- Inlet half of a fan casing. It gathers air from an impeller and sends it upward.
- Datum: fan axis and the joint with the rear half; forward is toward the inlet.
- Impeller: 160 mm, rim lip 163 mm, clockwise seen from the inlet. Its inlet neck has a 120 mm bore and ends 36 mm forward.
- Outlet: a frame, 108 mm wide inside and 6 mm deep, slips over the mouth, centred 90 mm left; the mouth is 110 mm up.
- Hanging: two M5 screws from above at x -10 and 60, seats 112 mm up; the fan weighs about 2 kg.
- Front grille: four 3.5 mm tapping screws on a 144 mm circle, at 45 degrees.
- Room: x -156 to 112, 55 mm forward.
- Up to 600 Pa; a 900 W heater may stand upstream.
- 6,000 a year.

A spiral with a smooth inlet is a moulding's shape, and 6,000 a year carries the tool. The heater calls for flame-retardant polypropylene. Walls are 2 mm with 1 degree of draft, and the half is 52 mm deep.

Two arcs form the spiral. From the impeller, the gap grows clockwise: 22 mm at the right, 40 at the bottom and 62 at the left, where the wall runs up into an outlet 104 mm wide.

The inlet narrows from 124 to 112 mm. Its lip, 116 mm outside, reaches 3 mm into the impeller's neck with about 2 mm of clearance all round, so little air slips back.

Each hanger is half a post with half a pocket for an M5 nut. Closing the casing traps the nut, and the screw pulls on steel instead of plastic threads. A 2.5 mm seam flange has five screw ears, and four bosses take the grille.

The model, in CadQuery:

```python
"""Scroll front."""

from math import cos, radians, sin, sqrt
import cadquery as cq

TAPPING_HOLE = 4
TAPPING_PILOT = 2.7
WALL, DRAFT = 2, 1  # of mouldings
OUTLET_X, OUTLET, MOUTH, HALF = -90, 104, 110, 52  # the outlet's middle, width and level; depth of a scroll half
SPIRAL = ((-20, 122), (8, 94))  # centre and radius of the lower and the upper arc
EYE = 120
GRILLE_PCD = 144
HANGERS = (-10, 60)
NUT_Y = MOUTH - 6
SCROLL_SCREWS = [
    (x + (r + WALL + 7.5) * cos(radians(a)), (r + WALL + 7.5) * sin(radians(a)))
    for (x, r), angles in zip(SPIRAL, ((215, 270, 325), (30, 70)))
    for a in angles
]


def turned(*profile):
    """Revolves (r, z) corners about z."""
    return cq.Workplane("XZ").polyline(profile).close().revolve(360, (0, 0), (0, 1))


def spiral(grow, top):
    """The scroll's outline, grown by so much, with its outlet running up to top."""
    (x0, r0), (x1, r1) = SPIRAL
    throat = OUTLET_X + OUTLET / 2 + grow
    tongue = (throat, sqrt((r1 + grow) ** 2 - (throat - x1) ** 2))
    return (
        cq.Workplane("XY")
        .moveTo(*tongue)
        .lineTo(throat, top)
        .lineTo(x0 - r0 - grow, top)
        .lineTo(x0 - r0 - grow, 0)
        .threePointArc((x0, -r0 - grow), (x0 + r0 + grow, 0))
        .threePointArc((x1, r1 + grow), tongue)
        .close()
    )


def scroll_body(grow):
    body = spiral(grow, MOUTH + 40).extrude(HALF - WALL + grow, taper=DRAFT)
    return body.faces(">Z").edges().fillet(16 + grow)


def scroll_half():
    """What the two halves share: shell, seam flange, screw ears, and two hangers with half a nut pocket each."""
    beyond_mouth = cq.Workplane("XY").box(600, 100, 200).translate((0, MOUTH + 50, 0))
    shell, room = scroll_body(WALL).cut(beyond_mouth), scroll_body(0)
    hangers = cq.Workplane("XZ", origin=(0, MOUTH + WALL, 0)).pushPoints([(x, 0) for x in HANGERS])
    nuts = cq.Workplane("XY").pushPoints([(x, NUT_Y + 2.35) for x in HANGERS])
    below_seam = cq.Workplane("XY").box(600, 600, 20).translate((0, 0, -10))
    return (
        hangers.circle(10.5 / 2).extrude(34)
        .union(nuts.rect(13, 9.4).extrude(7, taper=DRAFT))
        .cut(below_seam)
        .union(spiral(WALL + 4, MOUTH - 8).extrude(2.5))
        .union(cq.Workplane("XY").pushPoints(SCROLL_SCREWS).circle(6).extrude(2.5))
        .cut(
            cq.Workplane("XZ", origin=(0, MOUTH + WALL, 0))
            .pushPoints([(x, 0) for x in HANGERS])
            .circle(5.5 / 2)
            .extrude(34)
        )
        .cut(
            cq.Workplane("XY")
            .pushPoints([(x, NUT_Y + 2.35) for x in HANGERS])
            .box(8.2, 4.7, 9.6)
        )
        .union(shell)
        .cut(room)
    )


bell = EYE / 2 - 2
grille_posts = (
    cq.Workplane("XY", origin=(0, 0, HALF - 1))
    .workplane(invert=True)
    .polarArray(GRILLE_PCD / 2, 45, 360, 4)
    .circle(7.5 / 2)
    .extrude(8, taper=DRAFT)
)
grille_pilots = (
    cq.Workplane("XY", origin=(0, 0, HALF - 9))
    .polarArray(GRILLE_PCD / 2, 45, 360, 4)
    .circle(TAPPING_PILOT / 2)
    .extrude(9)
)
half = (
    scroll_half()
    .union(turned((0, HALF - 19), (bell, HALF - 19), (bell + 0.6, HALF - 7), (bell + 6, HALF - 1), (0, HALF - 1)))
    .cut(turned((0, HALF - 19), (bell - 1.8, HALF - 19), (bell - 1.4, HALF - 6), (bell + 4, HALF), (0, HALF)))
    .union(grille_posts)
    .cut(grille_pilots)
    .cut(cq.Workplane("XY").pushPoints(SCROLL_SCREWS).circle(TAPPING_HOLE / 2).extrude(2.5))
)

result = half
```
